Three motor wires have to get past a spinning glass disc without touching it. Please design the guide that keeps them away. It sits inside the sealed base of a tracker head.

Radii are from the head's vertical axis, heights from its underside. The wires, each up to 1 mm thick, leave the motor's fixed lower face at 48 mm high and 45 mm radius, and go straight down. That face is flat there, from 37 to 50 mm radius, and is the only thing to fix to. The disc is 84 mm across, lies from 35.5 to 38 mm high, and turns endlessly at up to 180°/s.

Outside the wires, the base's wall has a 5 mm round channel, centred on the same 45 mm radius. It slides up past your part when the base is closed, and the wall then ends at 44 mm high. Below the disc, a circuit board from 29 to 30.6 mm high has a 12 mm notch there; bring the wires through it. We need 500 a year.

The space is narrow: the disc's edge is at 42 mm radius and the wires are at 45 mm. A tube 3.5 mm outside leaves 1.25 mm to the disc, and 0.75 mm to the base's channel as the base slides up.

Three 1 mm wires bundle to 2.15 mm, so the bore is 2.5 mm and the wall 0.5 mm. That is enough, since it only has to fend off loose wires.

The tube hangs from the motor by adhesive alone. Its bare end would offer 4.7 mm² to the bond, so the top has a flange 8 mm across and 1.5 mm thick, which offers 45 mm². The flange is wider than the base's channel, but its underside, at 46.5 mm, stays 2.5 mm above the closed base's wall. The tube is 21 mm long and ends at 27 mm, below the circuit board, so the wires are covered past both disc and board.

I chose PVC because it insulates, bonds well and is kind to the wires. At 500 a year it is turned from rod and drilled through, which needs no mould.

The part in build123d (millimetres):

```python
"""Lead duct. Bonded under the stator, it keeps the motor's leads off the code disc.

z is the height over the head's underside; x = y = 0 is the duct's own axis, which stands 45 mm from the head's.
"""

from build123d import *

AZ_STATOR_Z = 48
DUCT_D = 3.5
DUCT_BORE = 2.5
DUCT_Z = 27
DUCT_HEAD = (8, 1.5)


def outline(points, plane=Plane.XZ):
    """A closed sketch through (u, v) or (u, v, corner radius)."""
    with BuildSketch(plane) as sketch:
        with BuildLine():
            Polyline([p[:2] for p in points], close=True)
        make_face()
        for u, v, radius in (p for p in points if len(p) == 3):
            fillet(sketch.vertices().sort_by_distance((u, v, 0))[0], radius)
    return sketch.sketch


r, bore, (head, height) = DUCT_D / 2, DUCT_BORE / 2, DUCT_HEAD
with BuildPart() as duct:
    revolve(outline([(bore, DUCT_Z), (r, DUCT_Z), (r, AZ_STATOR_Z - height), (head / 2, AZ_STATOR_Z - height), (head / 2, AZ_STATOR_Z), (bore, AZ_STATOR_Z)]))

result = duct.part
```
